A drone's camera sits in a flat frame that tilts on two short 6 mm shafts, and one of these parts fixes the frame to each shaft. From the bearing's inner face inward, each shaft offers 8.4 mm of length with a flat 2.5 mm from its axis, on the side away from the frame, and an M3 thread in its end; the frame is a 2 mm plate whose near face lies 6 mm from the axis. The bearing's inner ring is 8.2 mm across and the part must not rub on the fixed ring outside it. On one side a video plug stands beside the shaft, from 7.5 mm off the axis, and fills the space from 0.5 to 8 mm on the side away from the frame. Up to 0.6 N m and 18 N pass through, and 500 are needed a year.

Peak torque has to get from a 6 mm shaft into a thin plate without slip, so the seat is reamed and the threads are cut in metal: aluminium 6061-T6, milled from bar with collar and seat in one set-up.

The section is a T. Its foot, 25 mm wide and 5 thick, lies on the frame and has two M2 threads 19 mm apart, each loaded with 600 / 19 = 32 N at peak torque. The nose round the shaft is only 10 mm wide, which passes the video plug with 2.5 mm to spare. It reaches 7 mm from the axis and gives the M3 set screw 4 mm of thread above the shaft's flat.

A collar 8 mm across and 1 mm high touches the bearing's inner ring only, and keeps the rest of the block off the fixed ring.

The block is 9 mm long, 0.6 more than the shaft, so a screw and washer on the shaft's end can clamp it. The shape is symmetrical, so the same piece fits both sides.

CAD program (FreeCAD, mm):

```python
"""Cage block. Milled, and reamed for its shaft; z runs from the bearing into the cage, y toward the frame plate."""

import math

import FreeCAD as App
import Part
from FreeCAD import Vector

SIDES = (1, -1)
PIVOT_BEARING = (6, 13, 5, 8.2)
COLLAR_D = 8
HUB_SPACER = 1
MILL_CORNER = 3.5
BLOCK_LENGTH = 9
BLOCK_SCREW = 9.5
BLOCK_FOOT = 5
BLOCK_NOSE = (10, 7)
CAGE_Y = 6
LEAD_IN = 0.4
Y = Vector(0, 1, 0)
Z = Vector(0, 0, 1)


def boss(d, start, way, length):
    return Part.makeCylinder(d / 2, length, start, way)


def bore(shape, d, start, way, length):
    return shape.cut(boss(d, start, way, length))


def lead_in(shape, d, mouth, way):
    """Chamfers the mouth of a bore that runs on along way."""
    return shape.cut(Part.makeCone(d / 2 + LEAD_IN, d / 2 - LEAD_IN, 2 * LEAD_IN, mouth, way))


def seat(shape, d, mouth, way, length):
    shape = bore(shape, d, mouth, way, length)
    return lead_in(shape, d, mouth, way)


def rounded(corners):
    """A flat outline through (x, y, radius) corners."""
    points = [Vector(x, y, 0) for x, y, radius in corners]
    arcs = []
    for i, (x, y, radius) in enumerate(corners):
        corner = points[i]
        back = (points[i - 1] - corner).normalize()
        ahead = (points[(i + 1) % len(points)] - corner).normalize()
        half_angle = back.getAngle(ahead) / 2
        setback = radius / math.tan(half_angle)
        middle = corner + (back + ahead).normalize() * (radius / math.sin(half_angle) - radius)
        arcs.append((corner + back * setback, middle, corner + ahead * setback))
    edges = []
    for i, arc in enumerate(arcs):
        edges.append(Part.makeLine(arcs[i - 1][2], arc[0]))
        edges.append(Part.Arc(*arc).toShape())
    return Part.Face(Part.Wire(edges))


BLOCK_MIDDLE = (BLOCK_LENGTH + HUB_SPACER) / 2


def block_outline():
    (wide, reach), end, foot = BLOCK_NOSE, BLOCK_SCREW + 3, CAGE_Y - BLOCK_FOOT
    half = [(wide / 2, -reach, 3), (wide / 2, foot, MILL_CORNER), (end, foot, 1), (end, CAGE_Y, 1)]
    return rounded(half + [(-x, y, r) for x, y, r in half[::-1]])


block = block_outline().translated(Z * HUB_SPACER).extrude(Z * (BLOCK_LENGTH - HUB_SPACER))
block = block.fuse(boss(COLLAR_D, Vector(0, 0, 0), Z, HUB_SPACER)).removeSplitter()
block = seat(block, PIVOT_BEARING[0], Vector(0, 0, 0), Z, BLOCK_LENGTH)
block = bore(block, 3, Vector(0, 0, BLOCK_MIDDLE), -Y, BLOCK_NOSE[1])
for side in SIDES:
    block = bore(block, 2, Vector(side * BLOCK_SCREW, CAGE_Y, BLOCK_MIDDLE), -Y, BLOCK_FOOT + 1)

result = block
Part.show(result)
```
